- Outer tube of an electric cylinder that also guides a platform deck sideways. 150 a year.
- Datum: tube axis, lower end z = 0. The leg's swing plane runs through 0° and 180°.
- Bearing housing below: 80 mm outside, spigot 59.95 mm; sixteen M6 screws on a 70 mm circle, at 23.5° and each 19° on, eight a side, 17 mm into the tube.
- Cap at z = 643: spigot 59.9 mm, six M4 screws on a 70 mm circle from 30°.
- Inside slides a piston with a 59.94 mm guide strip. A key 9.95 mm wide, at 0°, reaches to radius 33.5 and stops it turning. Air must pass the piston.
- Three magnetic switches for 4 mm C-slots must be adjustable along the tube.
- The screw inside needs a closable grease point near z = 50.
- Side force: 1.47 kN square to the swing plane, 1,072 mm above the lower end.

A long key groove and switch slots would be slow to machine, so the die forms them: the tube is extruded and drawn in 6063-T6, then sawn, faced, tapped and honed.

It is 80 mm outside and 60 mm in the bore. The groove is 10.3 mm wide and runs out to radius 35, which leaves an air path beyond the key. Three C-slots lie at 170°, 180° and 190°. Groove and slots are thus near the neutral axis of side bending, where they cost almost no stiffness.

At the foot the moment is 1.47 × 1.072 = 1.57 kN m. The sixteen M6 holes cut the section modulus to about 26,000 mm³, which gives 60 MPa. Their threads are 20 mm deep.

A tapped M6 port at 144° lets a grease needle through the wall; a set screw closes it.

CAD program (FreeCAD, mm):

```python
"""Barrel."""

from math import cos, radians, sin
import FreeCAD as App
import Part
from FreeCAD import Vector

LEAD_IN = 0.5
PITCH = {3: 0.5, 4: 0.7, 5: 0.8, 6: 1, 8: 1.25, 10: 1.5, 12: 1.5, 16: 1.5, 20: 1.5}  # M12 and over are fine, for glands and breathers
BARREL_D = 80
BARREL_Z = 150
BARREL_TOP = 793
BARREL_L = BARREL_TOP - BARREL_Z
BORE_D, BARREL_PCD, FOOT_THREAD, CAP_THREAD = 60, 70, 20, 13
BARREL_SCREW_FIRST, BARREL_SCREW_STEP = 23.5, 19  # eight M6 in each half of the foot, between the key groove and the switch slots
GROOVE_W, GROOVE_TO, GROOVE_R = 10.3, 35, 0.5  # key groove at +x, as extruded and drawn
SWITCH_SLOT_D = 4.2
SWITCH_SLOT_AT = 37.8
SWITCH_SLOT_OPEN = 3
SWITCH_ANGLES = (170, 180, 190)
GREASE_PORT_ANGLE, GREASE_PORT_Z, GREASE_PORT_THREAD = 144, 50, 8  # with the rod run out, a grease needle reaches the screw here
UP = Vector(0, 0, 1)
DOWN = Vector(0, 0, -1)


def circle_points(pcd, count, start=0):
    return [polar(pcd / 2, start + k * 360 / count) for k in range(count)]


def polar(r, angle):
    return r * cos(radians(angle)), r * sin(radians(angle))


def tap_drill(m):
    return round(m - PITCH[m] + 0.001, 1)


def tap_hole_depth(m, depth):
    return depth + 3 * PITCH[m]


def tapped(m, depth, at, direction):
    """A blind thread, with its tap drill three pitches deeper."""
    return [
        Part.makeCylinder(m / 2, depth, at, direction),
        Part.makeCylinder(tap_drill(m) / 2, tap_hole_depth(m, depth), at, direction),
    ]


BARREL_SCREWS = [polar(BARREL_PCD / 2, side + BARREL_SCREW_FIRST + k * BARREL_SCREW_STEP) for side in (0, 180) for k in range(8)]
CAP_SCREWS = circle_points(BARREL_PCD, 6, 30)
GREASE_PORT_AT = Vector(*polar(BARREL_D / 2, GREASE_PORT_ANGLE), GREASE_PORT_Z)

# The tube's seam lies in the middle switch slot, the bore's in the key groove
barrel = Part.makeCylinder(BARREL_D / 2, BARREL_L)
barrel.rotate(Vector(0, 0, 0), UP, 180)
barrel = barrel.makeChamfer(LEAD_IN, [e for e in barrel.Edges if isinstance(e.Curve, Part.Circle)])
bore_r = BORE_D / 2
barrel = barrel.cut([
    Part.makeCylinder(bore_r, BARREL_L),
    Part.makeCone(bore_r + LEAD_IN, bore_r, LEAD_IN),
    Part.makeCone(bore_r, bore_r + LEAD_IN, LEAD_IN, Vector(0, 0, BARREL_L - LEAD_IN)),
])

groove = Part.makeBox(GROOVE_TO, GROOVE_W, BARREL_L, Vector(0, -GROOVE_W / 2, 0))
groove = groove.makeFillet(GROOVE_R, [e for e in groove.Edges if abs(e.Length - BARREL_L) < 1e-6])
slot = Part.makeCylinder(SWITCH_SLOT_D / 2, BARREL_L, Vector(SWITCH_SLOT_AT, 0, 0))
slot_opening = Part.makeBox(SWITCH_SLOT_D, SWITCH_SLOT_OPEN, BARREL_L, Vector(SWITCH_SLOT_AT, -SWITCH_SLOT_OPEN / 2, 0))
cuts = [groove]
for a in SWITCH_ANGLES:
    cuts += [s.rotated(Vector(0, 0, 0), UP, a) for s in (slot, slot_opening)]
barrel = barrel.cut(cuts)

holes = []
for x, y in BARREL_SCREWS:
    holes += tapped(6, FOOT_THREAD, Vector(x, y, 0), UP)
for x, y in CAP_SCREWS:
    holes += tapped(4, CAP_THREAD, Vector(x, y, BARREL_L), DOWN)
inward = Vector(-GREASE_PORT_AT.x, -GREASE_PORT_AT.y, 0)
holes += [
    Part.makeCylinder(6 / 2, GREASE_PORT_THREAD, GREASE_PORT_AT, inward),
    Part.makeCylinder(tap_drill(6) / 2, BARREL_D / 2, GREASE_PORT_AT, inward),
]
barrel = barrel.cut(holes)

result = barrel
Part.show(result)
```
